Behind a servo motor's housing, this part carries the rear bearing, encoder and cable connectors; 6,000 a year, protected against dust to IP50. From the housing joint (z = 0, rear positive) it fits a 90.5 mm bore and four M4 screws on a 103.5 mm circle at 30, 150, 210 and 330°. The bearing, 35 × 11 mm, starts at z = −7, carries 163 N, and must slide against a 2 mm spring; the 48 mm encoder sits at z = 9 on M4 screws 29 mm above and below centre, with earth and clip screws at x = ±34.5. Grommets of 14 and 10 mm for a 3 mm wall sit at radius 32.5, 27.5 and 147.5°; two 28 mm connectors sit at height 49.15, x = ±20.85, z = 15.5, on M3 screws 22.6 apart; a cover with an 86 mm spigot meets z = 32, M3 screws on a 93 mm diagonal circle.

So many faces on one body point to a die casting in A380, with machining only where something seats. The die opens along the shaft and forms the encoder's well from behind and the bearing hub from in front, with a 3 mm web between them that suits the grommets. One slide cores the two 18 mm wire ways from the connectors down into the well.

The bearing seat is 35.02 mm, a sliding fit, so that the spring can push the ring; a groove holds an O-ring that keeps it from turning. Seat and front spigot are turned in the same chucking, which keeps the bearing true to the housing.

The encoder's pad and all four screw bosses are faced level at z = 9. The top is a flat pad nearly 74 mm wide for both connectors. Its M3 threads are only 4.8 mm deep, because the rear ones lie over the cover's seat. Two notches in the rim let a screwdriver lift the cover.

The part in FreeCAD (millimetres):

```python
"""Rear shield. z = 0 is the housing joint; REAR_BEARING_Z, REAR_CREEP_Z, HOUSING_END and CONNECTOR_Z count from the motor's front mounting face, 113 mm ahead of it."""

import math
import FreeCAD as App
import Part
from FreeCAD import Vector

SQUARE = 98.3
HALF = SQUARE / 2
SCREW_PCD = 103.5
CAST_WALL = 3
STOCK = 0.5  # machining stock on the die castings
DRAFT = 1.2
SPIGOT_L, SPIGOT_PLAY, LEAD_IN = 7, 0.04, 0.6
GROOVE_W = 2
GROOVE_DEPTH = 1.13
GROOVE_AT = 2
CLEAR = {3: 3.4, 4: 4.5}
PITCH = {3: 0.5, 4: 0.7, 6: 1}
REAR_BEARING = (15, 35, 11, 21.4)  # 6202-2RS
REAR_BEARING_Z = 106
CREEP_DEPTH = 1.2
REAR_CREEP_Z = 108
REAR_SEAT_D, SPRING_GAP = 35.02, 2
HOUSING_END = 113
ARM_HALF, LOBE_R, FLUTE_R, FLUTE_FILLET = 30.5, 4.4, 48.5, 2.5
REAR_SPIGOT_D = 90.5
SHIELD_SCREW_ANGLES = [30, 150, 210, 330]
SOCKET_R = 32.5
MOTOR_SOCKET_D = 11
MOTOR_SOCKET_ANGLE = 27.5
THERMAL_SOCKET_D = 7
THERMAL_SOCKET_ANGLE = 147.5
SHIELD_L, PAD_HALF, PAD_R = 32, 37, 1.5
PLATE_T = 7
BELL_FLAT, BELL_DIAGONAL, BELL_R = 48, 45.6, 8
WELL_D, WELL_SEAT_L, WELL_DRAFT = 86, 6.5, 2
WEB_FRONT, WEB_BACK, ENCODER_PAD = 2.5, 5.5, 9
SHIELD_HUB_R, SHIELD_BORE = 21.5, 26
SHIELD_HUB_END = REAR_BEARING_Z - HOUSING_END - 1
SPRING_SEAT = REAR_BEARING_Z + REAR_BEARING[2] + SPRING_GAP - HOUSING_END
ENCODER_SCREW_R, EARTH_X, BOSS_D = 29, 34.5, 8
GROMMET_WALL, WIRE_PORT_D, PORT_END, PORT_DRAFT = 1.5, 18, 26, 4
PRY_W, PRY_DEPTH, PRY_R = 8, 1.5, 44.5  # two notches for levering the cover off its O-ring
COVER_SCREW_R = 46.5
COVER_BOSS_R = 3.8
M3_TAP, M3_DRILL, M4_TAP, M4_DRILL = 5.8, 6.7, 8.4, 9.6
PAD_TAP, PAD_DRILL = 4.8, 5.6  # the connectors' threads stop short of the cover's seat
PAD_POCKET_X, PAD_POCKET_Y, PAD_POCKET_DEPTH = (13, 28.8), (30, 47.2), 5.5
PAD_PIN, PAD_PIN_D = (32.4, 38.2), 4
CONNECTOR_X, CONNECTOR_Z = 20.85, 128.5
BASE_HOLES = 22.6

ORIGIN, X_AXIS, Z_AXIS = Vector(0, 0, 0), Vector(1, 0, 0), Vector(0, 0, 1)


def polar(r, degrees):
    return r * math.cos(math.radians(degrees)), r * math.sin(math.radians(degrees))


def lean(height, degrees=DRAFT):
    return height * math.tan(math.radians(degrees))


MOTOR_SOCKET, THERMAL_SOCKET = polar(SOCKET_R, MOTOR_SOCKET_ANGLE), polar(SOCKET_R, THERMAL_SOCKET_ANGLE)
SHIELD_BOSSES = [(0, ENCODER_SCREW_R), (0, -ENCODER_SCREW_R), (EARTH_X, 0), (-EARTH_X, 0)]
BASE_SCREWS = [(sx * CONNECTOR_X + dx * BASE_HOLES / 2, CONNECTOR_Z + dz * BASE_HOLES / 2) for sx in (1, -1) for dx in (1, -1) for dz in (1, -1)]


def corner_arcs(points):
    """The corners of a closed polygon as arcs (x, y, radius). A third number rounds that corner; the radius is negative where the outline turns right."""
    arcs = []
    for i, (x, y, *rounding) in enumerate(points):
        if not rounding:
            arcs.append((x, y, 0))
            continue
        r, corner = rounding[0], Vector(x, y, 0)
        before = (Vector(*points[i - 1][:2], 0) - corner).normalize()
        after = (Vector(*points[(i + 1) % len(points)][:2], 0) - corner).normalize()
        centre = corner + (before + after).normalize() * (r / math.sin(before.getAngle(after) / 2))
        arcs.append((centre.x, centre.y, r if before.cross(after).z < 0 else -r))
    return arcs


def outline(arcs, z=0, inset=0):
    """Closed wire of arcs (x, y, radius) and the lines that touch them, moved inwards by inset"""
    circles = [(Vector(x, y, z), r - inset) for x, y, r in arcs]
    following = circles[1:] + circles[:1]
    normals = []
    for (a, ra), (b, rb) in zip(circles, following):
        way = b - a
        normals.append(math.atan2(way.y, way.x) - math.acos(round((ra - rb) / way.Length, 12)))
    edges = []
    for i, (centre, r) in enumerate(circles):
        start, end = normals[i - 1], normals[i]
        turn = (end - start) % (2 * math.pi) if r > 0 else -((start - end) % (2 * math.pi))
        first, middle, last = [centre + Vector(math.cos(t), math.sin(t), 0) * r for t in (start, start + turn / 2, end)]
        if r:
            edges.append(Part.Arc(first, middle, last).toShape())
        next_centre, next_r = following[i]
        touch = next_centre + Vector(math.cos(end), math.sin(end), 0) * next_r
        if last.distanceToPoint(touch) > 1e-6:
            edges.append(Part.LineSegment(last, touch).toShape())
    return Part.Wire(edges)


def drafted(arcs, z, height, draft=DRAFT):
    """Solid on an outline at z that narrows along its height; a negative height goes down."""
    return Part.makeLoft([outline(arcs, z), outline(arcs, z + height, lean(abs(height), draft))], True, True)


def drafted_pin(place, z, r, height, draft):
    """Round pin from z that narrows along its height; a negative height goes down."""
    way = Vector(0, 0, math.copysign(1, height))
    return Part.makeCone(r, r - lean(abs(height), draft), abs(height), Vector(*place, z), way)


def turned(points):
    """Solid of revolution about z from a closed outline (radius, z). A third number rounds that corner."""
    face = Part.Face(outline(corner_arcs(points)))
    face.rotate(ORIGIN, X_AXIS, 90)
    return face.revolve(ORIGIN, Z_AXIS, 360)


def blind_thread(d, tap, drill, place, way):
    """A blind thread with its tap drill and point, from place"""
    core = (d - PITCH[d]) / 2
    hole = turned([(0, 0), (d / 2, 0), (d / 2, tap), (core, tap), (core, drill), (0, drill + lean(core, 31))])
    return hole.transformed(App.Placement(place, App.Rotation(Z_AXIS, way)).toMatrix())


def spigot(seat_d, z, way, length=SPIGOT_L):
    """Outline of a spigot with its O-ring groove and lead-in, from the shoulder at z."""
    r = (seat_d - SPIGOT_PLAY) / 2
    root = r - GROOVE_DEPTH
    points = [(r, 0), (r, GROOVE_AT), (root, GROOVE_AT), (root, GROOVE_AT + GROOVE_W), (r, GROOVE_AT + GROOVE_W), (r, length - LEAD_IN), (r - LEAD_IN, length)]
    return [(radius, z + way * along) for radius, along in points]


def creep_groove(seat_d, z):
    """Outline of the O-ring groove in a bearing seat, from its front flank at z"""
    r = seat_d / 2
    return [(r, z), (r + CREEP_DEPTH, z), (r + CREEP_DEPTH, z + GROOVE_W), (r, z + GROOVE_W)]


def housing_outline():
    """The housing's outline: four flats with eight lobes, four of them over this part's screws; the corners are fluted for the bolts that hold the motor by its front flange."""
    near = ARM_HALF + FLUTE_FILLET
    far = math.sqrt((FLUTE_R + FLUTE_FILLET) ** 2 - near ** 2)
    quarter = [
        (HALF - LOBE_R, ARM_HALF - LOBE_R, LOBE_R),
        (far, near, -FLUTE_FILLET),
        (0, 0, FLUTE_R),
        (near, far, -FLUTE_FILLET),
        (ARM_HALF - LOBE_R, HALF - LOBE_R, LOBE_R),
    ]
    arcs = []
    for _ in range(4):
        arcs += quarter
        quarter = [(-y, x, r) for x, y, r in quarter]
    return arcs


def bell_outline(top):
    """Eight sides round the encoder, with the connector pad on top and bosses for the cover screws."""
    reach = BELL_DIAGONAL * math.sqrt(2)
    side, foot = reach - BELL_FLAT, reach - PAD_HALF
    half = [(side, -BELL_FLAT, BELL_R), (BELL_FLAT, -side, BELL_R), (BELL_FLAT, side, BELL_R), (PAD_HALF, foot, FLUTE_FILLET), (PAD_HALF, top, PAD_R)]
    arcs = corner_arcs(half + [(-x, y, r) for x, y, r in half[::-1]])[:len(half)]
    # the boss runs into the diagonal side with a fillet on each flank
    fillet = 1.5
    out = BELL_DIAGONAL + fillet
    along = math.sqrt((COVER_BOSS_R + fillet) ** 2 - (out - COVER_SCREW_R) ** 2)
    fillet_at, spread = math.hypot(out, along), math.degrees(math.atan2(along, out))
    arcs[1:1] = [
        (*polar(fillet_at, -45 - spread), -fillet),
        (*polar(COVER_SCREW_R, -45), COVER_BOSS_R),
        (*polar(fillet_at, -45 + spread), -fillet),
    ]
    return arcs + [(-x, y, r) for x, y, r in arcs[::-1]]


def pocket_outline(splay, inner_r):
    """A lightening pocket between the pad's corner and a circle round the axis"""
    (x0, x1), (y0, y1) = PAD_POCKET_X, PAD_POCKET_Y
    r = 1
    corners = corner_arcs([(x0, y0, r), (x1 + splay, y0, r), (x1, y1, r), (x0, y1, r)])
    x, y, _ = corners[2]
    tilt = math.atan2(splay, y1 - y0)
    offset = x * math.cos(tilt) + y * math.sin(tilt)
    angle = math.degrees(tilt + math.acos(offset / (inner_r + r)))
    return [
        corners[3],
        (x0 + r, math.sqrt((inner_r + r) ** 2 - (x0 + r) ** 2), r),
        (0, 0, -inner_r),
        (*polar(inner_r + r, angle), r),
        corners[2],
    ]


def wire_ports():
    """The two ways from the well up to the connectors, cored by a slide"""
    r, above = WIRE_PORT_D / 2, 12
    port = Part.makeCone(
        r - lean(HALF - PORT_END, PORT_DRAFT),
        r + lean(above, PORT_DRAFT),
        HALF - PORT_END + above,
        Vector(CONNECTOR_X, PORT_END, CONNECTOR_Z - HOUSING_END),
        Vector(0, 1, 0),
    )
    return [port, port.mirror(ORIGIN, X_AXIS)]


def shield_well():
    """The encoder's well as cast"""
    back, mouth = SHIELD_L + STOCK, WELL_D / 2 - 0.3
    return turned([(0, back), (mouth, back), (mouth - lean(SHIELD_L - WEB_BACK, WELL_DRAFT), WEB_BACK, 0.8), (SHIELD_HUB_R, WEB_BACK, 1), (SHIELD_HUB_R - 0.4, ENCODER_PAD + STOCK), (0, ENCODER_PAD + STOCK)])


def shield_casting():
    """What the die's two halves form of the rear shield, with stock on the faces that are cut."""
    back, top = SHIELD_L + STOCK, HALF + 0.3 + lean(SHIELD_L + 2 * STOCK)
    rim, nose, seat = REAR_SPIGOT_D / 2, -SPIGOT_L - STOCK, REAR_SEAT_D / 2 - 0.3
    casting = drafted(housing_outline(), -STOCK, PLATE_T + STOCK)
    casting = casting.fuse(drafted(bell_outline(top), -STOCK, back + STOCK))
    # spigot, web and bearing hub
    casting = casting.fuse(turned([(0, nose), (rim + 0.3, nose), (rim + 0.6, -STOCK), (0, -STOCK)])).removeSplitter()
    casting = casting.cut(turned([(SHIELD_HUB_R - 0.5, nose), (rim - 2.9, nose), (rim - 3.4, WEB_FRONT, 1.5), (SHIELD_HUB_R, WEB_FRONT, 1.5)]))
    casting = casting.fuse(turned([(0, SHIELD_HUB_END - STOCK), (SHIELD_HUB_R - 0.55, SHIELD_HUB_END - STOCK), (SHIELD_HUB_R - 0.5, nose), (0, nose)]))
    casting = casting.cut(shield_well())
    # four ribs; bosses for the encoder's screws, the earth screw and the wire clip
    ends = []
    for z, inset in ((WEB_FRONT, 0), (WEB_FRONT - SPIGOT_L, lean(SPIGOT_L, 3))):
        x0, x1, y = SHIELD_HUB_R - 2 + inset, rim - 2 - inset, CAST_WALL / 2 - inset
        ends.append(Part.makePolygon([Vector(x0, -y, z), Vector(x1, -y, z), Vector(x1, y, z), Vector(x0, y, z), Vector(x0, -y, z)]))
    rib = Part.makeLoft(ends, True, True)
    for n in range(4):
        casting = casting.fuse(rib.rotated(ORIGIN, Z_AXIS, 90 * n))
    for boss in SHIELD_BOSSES:
        casting = casting.fuse(drafted_pin(boss, WEB_BACK, BOSS_D / 2 + 0.3, ENCODER_PAD + STOCK - WEB_BACK, 4))
        casting = casting.fuse(drafted_pin(boss, WEB_FRONT, BOSS_D / 2, -5.5, 4))
    casting = casting.removeSplitter()
    # cored bearing seat and grommet holes
    casting = casting.cut(turned([(0, SHIELD_HUB_END - 1), (seat, SHIELD_HUB_END - 1), (seat - 0.6, SPRING_SEAT - STOCK, 0.8), (SHIELD_BORE / 2 - 0.4, SPRING_SEAT - STOCK), (SHIELD_BORE / 2 - 0.7, ENCODER_PAD + 1), (0, ENCODER_PAD + 1)]))
    for place, socket_d in ((MOTOR_SOCKET, MOTOR_SOCKET_D), (THERMAL_SOCKET, THERMAL_SOCKET_D)):
        r = socket_d / 2 + GROMMET_WALL + lean(WEB_BACK - WEB_FRONT, 4)
        casting = casting.cut(drafted_pin(place, WEB_BACK, r, WEB_FRONT - WEB_BACK, 4))
    # pry notches under the cover's rim, one at each side
    x0, x1, y = PRY_R, PRY_R + PRY_W, PRY_W / 2
    notch = drafted(corner_arcs([(x0, -y, 0.8), (x1, -y, 0.8), (x1, y, 0.8), (x0, y, 0.8)]), SHIELD_L - PRY_DEPTH, PRY_DEPTH + STOCK, -5)
    casting = casting.cut(notch).cut(notch.mirror(ORIGIN, X_AXIS))
    # lightening pockets in the pad's corners, under the housing and under the cover
    for splay, inner_r, z, way in ((2.4, rim + 0.9, -STOCK, 1), (0, WELL_D / 2 + 2.2, back, -1)):
        pocket = drafted(pocket_outline(splay, inner_r), z, way * PAD_POCKET_DEPTH, 4)
        casting = casting.cut(pocket).cut(pocket.mirror(ORIGIN, X_AXIS))
    for place in (PAD_PIN, (-PAD_PIN[0], PAD_PIN[1])):
        casting = casting.cut(drafted_pin(place, back, PAD_PIN_D / 2, -3 * PAD_PIN_D, 3))
    return casting


def shield_seat():
    """The bearing seat and the way of the encoder's hub, from the front"""
    seat, bore = REAR_SEAT_D / 2, SHIELD_BORE / 2
    return [(seat + LEAD_IN, SHIELD_HUB_END), (seat, SHIELD_HUB_END + LEAD_IN), (seat, SPRING_SEAT), (bore, SPRING_SEAT), (bore, ENCODER_PAD + 1)]


well, step = WELL_D / 2, SHIELD_L - WELL_SEAT_L
shield = shield_casting()
for port in wire_ports():
    shield = shield.cut(port)
# front face, spigot and bearing seat
shield = shield.cut(turned([(SQUARE, 0), *spigot(REAR_SPIGOT_D, 0, -1), (WELL_D / 2 - 4, -SPIGOT_L), (WELL_D / 2 - 4, SHIELD_HUB_END), *shield_seat(), (0, ENCODER_PAD + 1), (0, -12), (SQUARE, -12)]))
shield = shield.cut(turned(creep_groove(REAR_SEAT_D, REAR_CREEP_Z - HOUSING_END)))
# rear face, the cover's seat and the encoder's pad
shield = shield.cut(turned([(SQUARE, SHIELD_L), (well + LEAD_IN, SHIELD_L), (well, SHIELD_L - 1), (well, step), (well - 2.5, step), (well - 2.5, ENCODER_PAD), (0, ENCODER_PAD), (0, SHIELD_L + 2), (SQUARE, SHIELD_L + 2)]))
# connector pad and its eight threads
shield = shield.cut(Part.makeBox(SQUARE, 3, SHIELD_L + 2, Vector(-HALF, HALF, -1)))
down = Vector(0, 0, -1)
holes = [blind_thread(3, PAD_TAP, PAD_DRILL, Vector(x, HALF, z - HOUSING_END), Vector(0, -1, 0)) for x, z in BASE_SCREWS]
holes += [blind_thread(3, M3_TAP, M3_DRILL, Vector(*polar(COVER_SCREW_R, 45 + 90 * n), SHIELD_L), down) for n in range(4)]
holes += [Part.makeCylinder(CLEAR[4] / 2, PLATE_T, Vector(*polar(SCREW_PCD / 2, a), 0)) for a in SHIELD_SCREW_ANGLES]
holes += [blind_thread(4, M4_TAP, M4_DRILL, Vector(*boss, ENCODER_PAD), down) for boss in SHIELD_BOSSES]
for hole in holes:
    shield = shield.cut(hole)

result = shield.removeSplitter()
Part.show(result)
```
